Last gear of a small robot's wheel drive, which also carries the wheel. Needed: 200,000 a year.

All positions lie on the gear's axis, from the plane where the gear case is split, positive toward the wheel.

1. Driven by a 12-tooth pinion, module 0.6, 20°, profile shift +0.3, at 17.1 mm centre distance. Its face runs from -11.8 to -7. There its own 28-tooth wheel begins, which runs on to -4 and comes within 8.3 mm of the gear's axis. The ratio is 3.75:1.
2. Inner bearing: a plain bore of 6.05 mm in the nylon case, from -12.0 to -14.5, with a thrust face at -12.0.
3. Outer bearing: a bronze bush, bore 6 mm, from 13.5 to 19.5. Its inner end takes thrust.
4. Between them the case leaves 8.8 mm diameter at the narrowest, and 14.6 mm radius round the teeth.
5. The wheel's bore runs from 20.1 to 28, 5.9 mm round with two flats 4.6 mm apart at its mouth, and narrows by 0.6° a side to 5.73 and 4.43 mm at its bottom. A 2.2 mm thread-forming screw holds it axially.
6. Torque 0.106 N m rated, 0.30 N m peak, at 95 rpm. The robot's whole weight, 16 N, may rest on the wheel, 8.3 mm outboard of the bush's centre.

Gear and axle are one acetal moulding: it runs well on bronze and nylon, takes a formed thread, and leaves no joint between teeth and shaft to slip.

The ratio asks for 45 teeth, and a shift of -0.3 keeps the centre distance with the shifted pinion. They are 3.8 mm wide. At peak, 0.30 / 0.0135 = 22 N acts on a tooth, or about 27 MPa at its root, which is acceptable for short stalls.

The journals are 5.8 mm. Shoulders at -11.8 and 13.3 leave 0.4 mm of end float between the thrust faces. The shaft is thicker between the bearings, 7.1 to 7.6 mm. A 3.2 mm core leaves walls of 1.3 to 2.3 mm along the shaft and stops at 18.5, so the screw finds a narrower hole beyond it. The gear's hub is still 3.6 mm thick and fills through the 1.3 mm wall of the inner journal, so it may hold voids: the first shots must be cut open there. At the bush, 16 N x 8.3 mm gives about 7 MPa of bending.

Two flats, 8 mm long, carry the torque, so the screw only holds the wheel on. They taper with the wheel's bore, from 4.5 mm apart to 4.33 mm at the tip. The gate's stub lies in a recess 0.5 mm deep, clear of the bore's bottom.

CAD program (CadQuery, mm):

```python
"""Axle gear."""

import math
import cadquery as cq

DRAFT = 0.6
SMALL_PILOT = 1.7
MODULE, PRESSURE_ANGLE, BACKLASH = 0.6, 20, 0.07  # backlash comes off each wheel
AXLE_TEETH = 45
PINION_SHIFT = 0.3
SHAFT_D = 6
SHAFT_FLATS = 4.5
SHAFT_PLAY = 0.2
AXLE_CORE = 18.5
GATE_SINK = 0.5
GATE_ROOM = 1.8
BUSH_L = 6
BUSH_AT = 13.5
AXLE_END = 28


def polar(r, angle):
    return r * math.cos(math.radians(angle)), r * math.sin(math.radians(angle))


def level(z):
    return cq.Workplane("XY", origin=(0, 0, z))


def turned(corners):
    """A profile of (r, z) revolved about z."""
    return cq.Workplane("XZ").polyline(corners).close().revolve(360, (0, 0), (0, 1))


def pilot(d, z0, z1):
    """A cored hole for a thread-forming screw, with a lead-in at z0."""
    way, r = math.copysign(1, z1 - z0), d / 2
    return turned([(0, z0 - way), (r + 0.3, z0 - way), (r + 0.3, z0), (r, z0 + 0.4 * way), (r - abs(z1 - z0) * math.tan(math.radians(0.5)), z1), (0, z1)])


def pitch_r(teeth):
    return MODULE * teeth / 2


def gear_outline(plane, teeth, shift=0):
    """Involute teeth, the first on +x."""
    pitch, angle = pitch_r(teeth), math.radians(PRESSURE_ANGLE)
    base, root, tip = pitch * math.cos(angle), pitch - (1.25 - shift) * MODULE, pitch + (1 + shift) * MODULE
    thick = MODULE * (math.pi / 2 + 2 * shift * math.tan(angle)) - BACKLASH
    half = lambda r: math.degrees(thick / (2 * pitch) + math.tan(angle) - angle - math.tan(math.acos(base / r)) + math.acos(base / r))
    start, step = max(base, root), 360 / teeth
    middle = (start + tip) / 2
    wire = plane.moveTo(*polar(root, -half(start)))
    for k in range(teeth):
        at = k * step
        if k:
            wire = wire.lineTo(*polar(root, at - half(start)))
        if start > root:
            wire = wire.lineTo(*polar(start, at - half(start)))
        wire = (
            wire.threePointArc(polar(middle, at - half(middle)), polar(tip, at - half(tip)))
            .lineTo(*polar(tip, at + half(tip)))
            .threePointArc(polar(middle, at + half(middle)), polar(start, at + half(start)))
        )
        if start > root:
            wire = wire.lineTo(*polar(root, at + half(start)))
    return wire.close()


r, seat, root = (SHAFT_D - SHAFT_PLAY) / 2, BUSH_AT + BUSH_L + 0.5, pitch_r(AXLE_TEETH) - 1.25 * MODULE
end = -14.3

wheel = gear_outline(level(-11.5), AXLE_TEETH, -PINION_SHIFT).extrude(3.8)
wheel = wheel.cut(turned([(5, -7), (5.2, -9.3), (root - 2, -9.3), (root - 1.8, -7)]))

shaft = turned([(0, end), (r - 0.3, end), (r, -14), (r, -11.8), (4.4, -11.8), (4.4, -8), (3.8, -8), (3.55, BUSH_AT - 0.2), (r, BUSH_AT - 0.2), (r, seat), (0, seat)])
flatted = (
    level(seat).circle(r).extrude(AXLE_END - seat, taper=DRAFT)
    .intersect(level(seat).rect(SHAFT_FLATS, 2 * r + 1).extrude(AXLE_END - seat, taper=DRAFT))
)

bore = level(-15).circle(3.2 / 2).extrude(AXLE_CORE + 15, taper=DRAFT)
# Room for the gate's stub in the gear's inner end, from the bore out through the side of the journal
gate_recess = level(end - 1).center(r / 2, 0).slot2D(r + GATE_ROOM, GATE_ROOM).extrude(1 + GATE_SINK)

result = (
    wheel.union(shaft)
    .union(flatted)
    .cut(bore)
    .cut(gate_recess)
    .cut(pilot(SMALL_PILOT, AXLE_END, AXLE_CORE - 1))
)
```
